On the arm of a surgical cart, a coloured badge marks the joint that swivels, so that staff find it at a glance.

- It sits in a round recess, 64.6 mm across and 1 mm deep, in the flat painted top of the joint's aluminium housing.
- It must drop in without trimming and come off again without marking the paint. No screws may show.
- It bears no load, but is wiped with disinfectant many times a day, and the colour mustn't wear off.
- We need 80 a year.

Colour that can't wear off has to go right through the material, so this is coloured acrylic sheet rather than a painted disc. Laser cutting gives a clean edge straight from the sheet and needs no tool. The discs are then annealed, as disinfectant can craze a stressed edge.

The disc is 64 mm across, which leaves 0.3 mm all round in the 64.6 mm recess: enough for paint build-up, and too little to look off-centre. It is 2 mm thick. The recess is 1 mm deep, so half the thickness locates it and the rest stands proud, which gives a grip for lifting it off. Peelable adhesive tape holds it. It has no holes.

The part in OpenSCAD (millimetres):

```openscad
// Swivel trim.

$fn = 192;

TRIM_T = 2;
SWIVEL_TRIM_D = 64;

cylinder(h = TRIM_T, d = SWIVEL_TRIM_D);
```
